I need one bracket to hold the laser scanner and the speaker at the front of a mobile robot, 100 a year.

Zero is the top of the chassis step at its front edge; y runs back. The chassis offers two 4.5 mm holes at x = ±28, y = 36, with screws coming from below. The scanner weighs 190 g, is 77 mm square and 39 high, and has M3 threads in its foot at ±28 both ways. Its beam leaves 30 mm above the foot and must pass the middle of a window between z = 208 and 241.5. Its centre goes at y = 50, and a deck closes the space at z = 240. The speaker faces forward from about y = 0, centred at z = 145. It has a 66 mm square frame, screws at ±26.5 both ways, and a body up to 60 mm in diameter and 33 deep. Thresholds give jolts of 5 g.

The beam sets the height: the window's middle is at 225 mm, less 30, so the scanner stands at 195 mm. Its top reaches 234 mm, 6 mm under the deck.

A C-shaped bracket does both jobs: a foot, an upright for the speaker, and a shelf turned back over it for the scanner. It is 84 mm wide, cut from 1.9 mm S235, bent twice and powder coated.

The weak section is beside the speaker's 61 mm hole, where 23 mm of width remains. At 5 g the scanner weighs 9.3 N, and 49 mm of lever over a section modulus of 13.8 mm3 gives about 33 MPa. The shelf's own weight adds about 18, so no ribs are needed.

The foot takes clinched M4 nuts, as its screws come from below, and the upright takes M3 nuts for the speaker. The scanner has its own threads, so the shelf has plain 3.4 mm holes. The shelf is 90 mm deep and carries the whole scanner foot.

The part in FreeCAD (millimetres):

```python
"""Sensor bracket. Its upright, at y = 0, carries the speaker, and its shelf the lidar."""

import FreeCAD as App
import Part
from FreeCAD import Vector


def corners(x, y):
    return [(i * x, j * y) for j in (-1, 1) for i in (1, -1)]


SIDES = (1, -1)  # the robot's left, then its right
MEDIUM = 1.9
HEAVY = 3.04
CLEAR = {3: 3.4, 4: 4.5, 5: 5.5, 6: 6.6, 8: 9}  # clearance holes
NUT_HOLE = {3: 4.2, 4: 5.4, 5: 6.4}
SPEAKER_Z = 248
STEP_Z = 100
CHASSIS_Y = 262
STEP_TOP = STEP_Z + HEAVY
BRACKET_SCREW_Y = 226
FRONT_BRACKET_W = 84
BRACKET_FOOT = 46
LIDAR_Y, LIDAR_Z, LIDAR_HOLES, SPEAKER_HOLES = -212, 298, corners(28, 28), corners(26.5, 26.5)


def bends(shape, y):
    """Edges across the whole width of the bracket, at y."""
    return [e for e in shape.Edges
            if abs(e.CenterOfMass.y - y) < 1e-4 and abs(e.BoundBox.XLength - FRONT_BRACKET_W) < 1e-4]


def holes(diameter, points, depth=60, plane=App.Placement()):
    """Holes at points of a plane, reaching depth to both sides of it."""
    normal = plane.Rotation.multVec(Vector(0, 0, 1))
    return [Part.makeCylinder(diameter / 2, 2 * depth, plane.multVec(Vector(x, y, -depth)), normal) for x, y in points]


def moved(points, by):
    return [(x + by[0], y + by[1]) for x, y in points]


FRONT_BRACKET_SCREWS = [(s * (FRONT_BRACKET_W / 2 - 14), -BRACKET_SCREW_Y) for s in SIDES]

shelf, lidar = LIDAR_Z - STEP_TOP, LIDAR_Y + CHASSIS_Y
upright = App.Placement(Vector(0, 0, SPEAKER_Z - STEP_TOP), App.Rotation(Vector(1, 0, 0), 90))

section = [
    (lidar + 40, shelf), (0, shelf), (0, 0), (BRACKET_FOOT, 0),
    (BRACKET_FOOT, MEDIUM), (MEDIUM, MEDIUM), (MEDIUM, shelf - MEDIUM), (lidar + 40, shelf - MEDIUM),
]
outline = Part.makePolygon([Vector(-FRONT_BRACKET_W / 2, y, z) for y, z in section + section[:1]])
bracket = Part.Face(outline).extrude(Vector(FRONT_BRACKET_W, 0, 0))
bracket = bracket.makeFillet(2 * MEDIUM, bends(bracket, 0))
bracket = bracket.makeFillet(MEDIUM, bends(bracket, MEDIUM))

lidar_plane = App.Placement(Vector(0, 0, shelf), App.Rotation())
bracket = bracket.cut(holes(CLEAR[3], moved(LIDAR_HOLES, (0, lidar)), 5, lidar_plane) + holes(61, [(0, 0)], 5, upright))
bracket = bracket.cut(holes(NUT_HOLE[4], moved(FRONT_BRACKET_SCREWS, (0, CHASSIS_Y)), 5) + holes(NUT_HOLE[3], SPEAKER_HOLES, 5, upright))

result = bracket
Part.show(result)
```
